We need 147,000 sheets a year for the wound core of a flat drone motor. Each core is a stack 9.8 mm high.

From the axis:
- The core slides over a 75.94 mm seat and is glued there. The seat has a round groove of radius 1.6, centred at radius 38.5.
- Magnets, 32 poles, turn outside at radius 50.45. The air gap should be 0.45 mm.
- There are 36 coils, one a tooth. Each has 19 turns at 0.78 mm pitch (0.7 mm copper), ten in the first layer and nine over them, on a 0.15 mm coat. Wire enters from outside.

The field reaches 1.6 kHz, with about 54 µWb in a tooth. Peak torque is 4 N m. The sheets must be insulated from each other.

At 1.6 kHz eddy loss rules, and it goes with thickness squared: 0.2 mm sheet has a third of the loss of 0.35. NO20 strip comes with a bonding varnish that insulates the sheets and later glues the stack.

Teeth are 3.1 mm wide, which puts 54 µWb / (3.1 × 9.8) = 1.8 T in them. That is high, but with coat and two wire layers the coil is already 6.4 mm across, and the 6.2 mm shoe becomes 6.5 when coated. A wider tooth would let wire stand out past it. Mouths of about 2.5 mm between shoes let the wire in.

The yoke is 2.8 mm deep and carries half a tooth's flux at about 1 T. The bore is 76 mm, and a round key of radius 1.5 reaches 1 mm into the seat's groove to fix the angle and back up the glue.

At this number a progressive die is the clear choice. It punches slots, bore with key, and outline in turn.

The part in CadQuery (millimetres):

```python
"""Stator lamination."""

import math
import cadquery as cq

KEY_X = -38.5
KEY_R = 1.5
STATOR_R, CORE_BORE, YOKE_R = 50, 76, 40.8
TEETH, FIRST_TOOTH = 36, 3
TOOTH_W = 3.1
SHOE_W, SHOE_ROOT_X, SHOE_TIP_X = 6.2, 49.1, 49.4
SLOT_CORNER = 0.2
SHEET = 0.2


def slot_outline(reach):
    """One slot as (x, y), from the shoe of a tooth on +x to the shoe of the next; it ends at x = reach."""
    shoe, flank = SHOE_W / 2, TOOTH_W / 2
    root_x = math.sqrt(YOKE_R ** 2 - flank ** 2)
    side = [(reach, shoe), (SHOE_TIP_X, shoe), (SHOE_ROOT_X, flank), (root_x, flank)]
    pitch = math.radians(360 / TEETH)
    c, s = math.cos(pitch), math.sin(pitch)
    other = [(x * c + y * s, x * s - y * c) for x, y in reversed(side)]
    return side + other


slot = (
    cq.Workplane("XY")
    .polyline(slot_outline(STATOR_R + 1))
    .close()
    .extrude(SHEET)
    .edges("|Z")
    .filter(lambda e: math.hypot(e.Center().x, e.Center().y) < STATOR_R)
    .fillet(SLOT_CORNER)
)
slots = (
    cq.Workplane("XY")
    .polarArray(0, FIRST_TOOTH, 360, TEETH)
    .eachpoint(lambda loc: slot.val().moved(loc))
)

key = cq.Workplane("XY").center(KEY_X, 0).circle(KEY_R).extrude(SHEET)

# The yoke and its teeth, from the bore to the air gap
result = (
    cq.Workplane("XY")
    .circle(STATOR_R)
    .circle(CORE_BORE / 2)
    .extrude(SHEET)
    .cut(slots)
    .union(key)
)
```
